This is the floor of a racing quadcopter. Take the crossing of the arms as datum, x right and y forward.

- Four arms lie on it, 42° from the x axis. Each has M3 screws 7.9 and 35.7 mm from the centre.
- M3 columns stand at x ±14.7, y 78.5, 32 and -29.3, and at x ±11, y -90.5.
- Boards sit at the centre and at y -57, on 30.5 mm (M3) and 20 mm (M2) squares. The centre ones need key access from below. The tail unit runs hot.
- Propeller discs of 127 mm turn about (±85.5, ±77) and must not cover the body.
- The arms' undersides are 5 mm above the ground; screw heads 1.65 mm high hang below the plate.

At full thrust an arm's root presses down with 48 N. We need 300 a year, light, with no tooling. The shop holds no carbon-fibre sheet.

The plate must tie arms, columns and tail boards together within 5 mm of ground clearance. I rout it from 2.5 mm phenolic laminate, which needs no mould or die. Plate and screw heads take 4.15 mm, leaving 0.85 mm above flat ground.

The body is 40 mm wide. That leaves 3.15 mm of sheet outside the tail's M3 board holes and 2 mm to the propeller discs in plan. Four lobes follow the arms to 40.5 mm from the centre, just past the outer screws.

Three pairs of windows remove weight but keep a 4 mm rib down the middle. Their inside corners have a 1.2 mm radius for the cutter. Under the hot tail unit are nine hexagonal vents, 6.3 mm across flats with 1.8 mm webs. The centre board holes go right through, so a key can reach the screws above.

The part in FreeCAD (millimetres):

```python
"""Bottom plate."""

import math
import FreeCAD as App
import Part
from FreeCAD import Vector

ARM_ANGLE = 42  # from the cross axis: a wide X
BOTTOM_T = 2.5
COLUMN_X, TAIL_X = 14.7, 11
NOSE_Y, FRONT_Y, MIDDLE_Y, TAIL_Y = 78.5, 32, -29.3, -90.5
ARM_SCREWS_AT = (7.9, 35.7)  # from the centre, along each arm
M2_CLEAR = 2.2
M3_CLEAR = 3.2
BOARD_PATTERNS = ((30.5, M3_CLEAR), (20, M2_CLEAR))  # FPV stack standards: 30.5 x 30.5 M3 and 20 x 20 M2
CORNER_R = 1.2  # inside corners of routed plates
ROOT_W = 12
LOBE_L = 40.5
LOBE_R = 2
WAIST_W = 37.4
BODY_W, FLARE_R = 40, 9
BOTTOM_NOSE = [(0, 72.5, 6), (11, 82.5, 3), (17.3, 83.5, 3.5), (BODY_W / 2, 74, 3)]  # its tips
BOTTOM_TAIL = [(BODY_W / 2, -84, 3), (13.8, -95, 3)]  # its rear edge
RIB_W, WINDOW_W = 4, 9.2
BOTTOM_WINDOWS = [(31.5, 51.5), (14.5, 25.5), (-14.5, -34)]  # from and to, beside the middle rib
VIDEO_Y = -57  # middle of the tail bay
VENT_AF, VENT_PITCH, VENT_ROWS = 6.3, 8.1, (1, 2, 3, 2, 1)
ARM_ANGLES = (ARM_ANGLE, 180 - ARM_ANGLE, 180 + ARM_ANGLE, -ARM_ANGLE)
COLUMNS = [(side * x, y) for x, y in ((COLUMN_X, NOSE_Y), (COLUMN_X, FRONT_Y), (COLUMN_X, MIDDLE_Y), (TAIL_X, TAIL_Y)) for side in (1, -1)]
SLOPE = math.tan(math.radians(ARM_ANGLE))


def turned(x, y, angle=ARM_ANGLE):
    """A point along and across an arm, in the frame's plan."""
    c, s = math.cos(math.radians(angle)), math.sin(math.radians(angle))
    return x * c - y * s, x * s + y * c


ARM_SCREWS = [turned(at, 0, angle) for angle in ARM_ANGLES for at in ARM_SCREWS_AT]
WAIST = (WAIST_W / 2, WAIST_W / 2 * SLOPE - ROOT_W / 2 / math.cos(math.radians(ARM_ANGLE)), CORNER_R)
LOBE_CORNER = (*turned(LOBE_L, -ROOT_W / 2), LOBE_R)


def left_too(corners):
    """A right half and its mirror image."""
    return corners + [(-x, y, r) for x, y, r in reversed(corners) if x]


def rear_too(corners):
    """Corners at +y and their mirror image."""
    return corners + [(x, -y, r) for x, y, r in reversed(corners) if y]


def outline(corners):
    """A face through corners (x, y, radius)."""
    points = [Vector(x, y, 0) for x, y, _ in corners]
    arcs = []
    for i, (x, y, r) in enumerate(corners):
        p = points[i]
        back = (points[i - 1] - p).normalize()
        ahead = (points[(i + 1) % len(points)] - p).normalize()
        half = back.getAngle(ahead) / 2
        trim = r / math.tan(half)
        middle = p + (back + ahead).normalize() * (r / math.sin(half) - r)
        arcs.append((p + back * trim, middle, p + ahead * trim))
    edges = []
    for arc, following in zip(arcs, arcs[1:] + arcs[:1]):
        edges.append(Part.Arc(*arc).toShape())
        edges.append(Part.LineSegment(arc[2], following[0]).toShape())
    return Part.Face(Part.Wire(edges))


def hole(x, y, d):
    """A cutter for a round hole through the plate."""
    return Part.makeCylinder(d / 2, BOTTOM_T, Vector(x, y, 0))


def board_holes(y):
    """Both board patterns, centred at y."""
    return [hole(i * pitch / 2, y + j * pitch / 2, d) for pitch, d in BOARD_PATTERNS for i in (-1, 1) for j in (-1, 1)]


x, y = LOBE_CORNER[:2]
flare = (BODY_W / 2, y + (x - BODY_W / 2) / SLOPE, FLARE_R)
up = Vector(0, 0, BOTTOM_T)
plate = outline(left_too(BOTTOM_NOSE + rear_too([flare, LOBE_CORNER, WAIST]) + BOTTOM_TAIL)).extrude(up)

cutters = []
for near, far in BOTTOM_WINDOWS:  # their ends run with the arms
    rise = math.copysign(WINDOW_W * SLOPE, near)
    window = [(RIB_W / 2, near), (RIB_W / 2 + WINDOW_W, near + rise), (RIB_W / 2 + WINDOW_W, far + rise), (RIB_W / 2, far)]
    for side in (1, -1):
        cutters.append(outline([(side * x, y, CORNER_R) for x, y in window]).extrude(up))
vent = outline([(*turned(0, VENT_AF / math.sqrt(3), 60 * k), CORNER_R) for k in range(6)]).extrude(up)
for row, count in enumerate(VENT_ROWS):
    vent_y = VIDEO_Y + (row - len(VENT_ROWS) // 2) * VENT_PITCH * math.sqrt(3) / 2
    for i in range(count):
        cutters.append(vent.translated(Vector((i - (count - 1) / 2) * VENT_PITCH, vent_y, 0)))
cutters += board_holes(VIDEO_Y)
cutters += board_holes(0)
cutters += [hole(x, y, M3_CLEAR) for x, y in COLUMNS + ARM_SCREWS]

result = plate.cut(cutters)
Part.show(result)
```
